Six identical pins join the push rods of a robot arm to its links, 1,800 a year in all. Each passes through bearings and link holes of 8 mm bore, and the clamped stack, measured from under the head, is 30 to 34 mm long; an M8 locking nut 9.2 mm high closes it over a 1.6 mm washer. Running and locating fits are needed over the first 29 mm. The head must fit a 13 mm bore, may be 3 mm high, and has to be held from its end while the nut is tightened. In the worst place the rod pulls 11.5 mm out from the link's face, with 640 N in normal work and 2.5 kN at the motor's peak.

The overhung rod sets the material. In normal work the pin bends with 640 × 11.5 = 7.4 N m, or about 146 MPa at 8 mm diameter. At the motor's peak it is about 570 MPa, which mild steel would not survive. I choose 42CrMo4, turned, hardened, and ground on the journal.

The shank is 47 mm long. The longest stack, washer and nut take 34 + 1.6 + 9.2 = 44.8 mm, so the thread always shows beyond the nut.

The ground journal is 7.99 mm in diameter and runs 29.35 mm from the head. A relief 6.2 mm in diameter follows, then 15 mm of thread. The relief gives the grinding wheel and the thread a clean end, and lets the nut close on the shortest stack.

The head is 12.96 mm across and 3 mm high. It has no room for flats, so a 4 mm hexagon socket in its end holds the pin against the nut.

The part in CadQuery (millimetres):

```python
"""Rod pin. The head stands on z = 0. The journal is g6; the thread begins in a relief."""

import math
import cadquery as cq

DRILL_POINT = math.tan(math.radians(20))
LEAD_IN = 0.5  # chamfer on the head's rim
EDGE = 1  # chamfer on the thread's end
PLAY = 0.04  # comes off the head, for its 13 mm bore
PIN_HEAD_D = 13
PIN_HEAD_T = 3
PIN_D, PIN_L, PIN_THREAD_L, PIN_RELIEF, PIN_KEY, PIN_SOCKET = 8, 47, 15, (6.2, 2.65), 4, 3
PIN_JOURNAL = PIN_D - 0.01


def turned(section):
    """A body of revolution about z, from its half section as (diameter, z)."""
    return cq.Workplane("XZ").polyline([(d / 2, z) for d, z in section]).close().revolve()


def drilled_hole(d, depth, z):
    """A drill's shape, from its mouth at z downward."""
    return turned([(0, z), (d, z), (d, z - depth), (0, z - depth - d / 2 * DRILL_POINT)])


(root, width), relief, head = PIN_RELIEF, PIN_THREAD_L - PIN_L, PIN_HEAD_D - PLAY
pin = (
    turned([(0, PIN_HEAD_T), (head, PIN_HEAD_T), (head, 0), (PIN_JOURNAL, 0), (PIN_JOURNAL, relief + width),
            (root, relief + width), (root, relief), (PIN_D, relief), (PIN_D, -PIN_L), (0, -PIN_L)])
    .faces(">Z").edges().chamfer(LEAD_IN)
    .faces("<Z").edges().chamfer(EDGE)
)
socket = (
    cq.Workplane("XY", origin=(0, 0, PIN_HEAD_T))
    .polygon(6, PIN_KEY / math.cos(math.pi / 6))
    .extrude(-PIN_SOCKET)
)
pin = pin.cut(socket).cut(drilled_hole(PIN_KEY, PIN_SOCKET + 1, PIN_HEAD_T))

result = pin
```
